- Adapter between a robot's wrist and its hand: 3 kg payload, 5 N m peak; 3,000 a year.
- Z runs along the wrist toward the hand.
- Wrist side: a collar split into two halves, which open 2.6 mm apart along Y. Bore 44 H7 from z = 2 to 5.5, where the collar ends; groove 46.4 mm across from z = 0 to 2. Keyways at +Y and −Y, 2.54 and 2.04 mm wide, out to radius 24.2, for one position only.
- The part goes in endways while the collar is open.
- Hand side: seats on z = 5.5 with a 40 mm boss, 3 mm long. Four M3 screws on a 34 mm circle at 45°, a 3 mm dowel at 0° on the same circle.
- A connector, 5.6 × 7.1 mm, stands on the axis up to z = 3.2.
- A rubber cuff snaps on at the collar's end; its lip is 1.5 mm thick with a 42.2 mm bore.

The collar opens in one direction only, so a full rim of 46 mm would jam at its sides. I cut the rim back to two lugs, 26 mm wide, in the direction of opening. They pass with the collar open and lock in its groove when it closes on the 44 mm neck.

6061-T6 is strong enough and turns well. Neck, pilot and face are cut in one chucking, so the hand runs true to the wrist. The plate is 4.5 mm thick, which is the depth of the M3 threads, and a 28 mm hole gives the connector and its cable room.

The keys are dowels of 2.5 and 2 mm, pressed into radial holes at z = 3.4. The larger hole leaves 5.5 − 3.4 − 1.25 = 0.85 mm to the hand's face, a thin spot I accept. Round the pilot stands a rim with a 42.4 mm seat for the cuff's lip and a 43.6 mm bead to hold it. The flange is anodised black.

The model, in build123d:

```python
"""Hand flange. The hand bolts to its face by four M3 and a dowel, in a pilot of 40 H7."""

import math
from build123d import *

LEAD_IN = 0.3
COLLAR_END = 41.5
COLLAR_BORE = 44
COLLAR_GROOVE = (36, 38)
KEY_DOWELS = {"idler": 2.5, "drive": 2}
RIM_D, RIM_T, RIM_W, NECK_D, HAND_FACE = 46, 1.95, 26, COLLAR_BORE, COLLAR_END - COLLAR_GROOVE[0]  # the rim is cut back to two lugs of that width
HAND_PILOT_D, HAND_PILOT_H, HAND_BORE, HAND_RECESS_T, HAND_SCREW_R, HAND_DOWEL_D = 40, 3, 28, 1, 17, 3
KEY_Z, KEY_L, KEY_DEPTH, KEY_FIT = 3.4, 6, 4.4, 0.01
CUFF_SEAT_D, CUFF_BEAD_D, CUFF_LIP = 42.4, 43.6, 1.5
LUG_ROOT_R = 1
UP = (Align.CENTER, Align.CENTER, Align.MIN)
FAR = 100  # through everything


def polar(radius, angle):
    return radius * math.cos(math.radians(angle)), radius * math.sin(math.radians(angle))


HAND_SCREWS = [polar(HAND_SCREW_R, 45 + 90 * k) for k in range(4)]
KEY_PLACES = [Rot(0, 0, a) * Pos(NECK_D / 2 - KEY_DEPTH, 0, KEY_Z) * Rot(0, 90, 0) for a in (90, 270)]  # at +Y and -Y; "idler" and "drive" are the collar's halves on those sides


def half_section(*corners):
    """The sketch that a round piece is revolved from: (diameter, z) at each corner."""
    with BuildSketch(Plane.XZ) as section:
        with BuildLine():
            Polyline(*[(d / 2, z) for d, z in corners], close=True)
        make_face()
    return section.sketch


def lugs(diameter, over, width):
    """The outline of a round piece with two opposite lugs."""
    with BuildSketch() as outline:
        Circle(over / 2)
        Rectangle(width, FAR, mode=Mode.INTERSECT)
        Circle(diameter / 2)
        fillet([v for v in outline.vertices() if abs(abs(v.X) - width / 2) < 0.01 and math.hypot(v.X, v.Y) < diameter / 2 + 0.01], LUG_ROOT_R)
    return outline.sketch


lip, end = HAND_FACE + CUFF_LIP, HAND_FACE + HAND_PILOT_H
with BuildPart() as flange:
    revolve(half_section((HAND_PILOT_D, 0), (RIM_D, 0), (RIM_D, RIM_T), (NECK_D, RIM_T), (NECK_D, HAND_FACE), (CUFF_SEAT_D, HAND_FACE), (CUFF_SEAT_D, lip), (CUFF_BEAD_D, lip),
                         (CUFF_BEAD_D, end - 2 * LEAD_IN), (CUFF_SEAT_D, end), (HAND_PILOT_D + 2 * LEAD_IN, end), (HAND_PILOT_D, end - LEAD_IN), (HAND_PILOT_D, HAND_FACE),
                         (HAND_BORE, HAND_FACE), (HAND_BORE, HAND_RECESS_T), (HAND_PILOT_D, HAND_RECESS_T)), Axis.Z)
    with BuildSketch():
        Circle(RIM_D)
        add(lugs(NECK_D, RIM_D, RIM_W), mode=Mode.SUBTRACT)
    extrude(amount=RIM_T, mode=Mode.SUBTRACT)
    for holes, diameter in ((HAND_SCREWS, 3), ([(HAND_SCREW_R, 0)], HAND_DOWEL_D)):
        with Locations(*holes):
            Cylinder(diameter / 2, FAR, mode=Mode.SUBTRACT)
    for place, key in zip(KEY_PLACES, KEY_DOWELS.values()):
        with Locations(place):
            Cylinder((key - KEY_FIT) / 2, KEY_L, align=UP, mode=Mode.SUBTRACT)

result = flange.part
```
